On a robot's forearm, a sliding hose trolley works in front of a back plate 413 mm long and 210 mm wide, which has a wall, 149 mm high, along one long edge only. The front and the other long side must be closed against knocks, and opened for service. Four posts with M6 threads stand 150 mm high on the plate. From its rear end and its open long edge they are at 103 and 41, 288 and 41, 396 and 16, and 396 and 195 mm. Between 20 and 200 mm from the rear end, a loop of hoses stands out past the open edge, within 30 mm of the back plate. Added weight loads the arm. The yearly need is 400.

One bend is enough: the front and the missing long side form an L that completes the box. The lid carries nothing but itself and the odd knock, and it rides on the arm, so I use 1.52 mm mild steel. It weighs about 1.65 kg.

The bent side stops 1 mm short of the back plate, so the lid always seats on its posts and never on that edge. Along this edge I cut a notch 42 mm deep, open at the rear end and 223 mm long. The hose loop stands out through it, and its 20 mm corner spares the hoses. Four 6.6 mm holes match the posts, so four screws free the whole lid.

Outline, notch and holes are laser-cut in one go. Black paint protects it.

The model, in CadQuery:

```python
"""Guide lid. Its front's outer face lies on z = 0, and the bent side rises towards the back plate.
The plate's rear end is at x = 112, and its open long edge at y = -96. LID_POSTS counts y the other way."""

import cadquery as cq

CLEAR = {4: 4.5, 5: 5.5, 6: 6.6, 8: 9, 10: 11, 12: 13.5, 16: 17.5, 20: 22}
GUIDE_X = (112, 525)
GUIDE_LOW = -114
GUIDE_HIGH = 96
GUIDE_R = 4
LID_T, POST_L, LID_NOTCH = 1.52, 150, (90, 335, 42, 20)  # the lines' service bow stands out of the notch
LID_POSTS = [(215, 55), (400, 55), (508, 80), (508, -99)]

LID_LEG = LID_T + POST_L - 1

# A sheet from toe to heel, where it is bent up
heel, toe = -GUIDE_HIGH, -GUIDE_LOW
inside = heel + LID_T
blank = (
    cq.Workplane("YZ", origin=(GUIDE_X[0], 0, 0))
    .moveTo(toe, 0)
    .lineTo(toe, LID_T)
    .lineTo(inside + GUIDE_R, LID_T)
    .tangentArcPoint((inside, LID_T + GUIDE_R), relative=False)
    .lineTo(inside, LID_LEG)
    .lineTo(heel, LID_LEG)
    .lineTo(heel, LID_T + GUIDE_R)
    .tangentArcPoint((inside + GUIDE_R, 0), relative=False)
    .close()
    .extrude(GUIDE_X[1] - GUIDE_X[0])
)

# The notch in the leg's edge, open at the top
start, end, depth, corner = LID_NOTCH
notch = (
    cq.Workplane("XZ", origin=(start, heel + 2 * LID_T, LID_LEG - depth))
    .rect(end - start, 2 * depth, centered=False)
    .extrude(3 * LID_T)
    .edges("|Y")
    .fillet(corner)
)

LID_HOLES = [(x, -y) for x, y in LID_POSTS]
holes = cq.Workplane("XY").pushPoints(LID_HOLES).circle(CLEAR[6] / 2).extrude(LID_T)

result = blank.cut(notch).cut(holes)
```
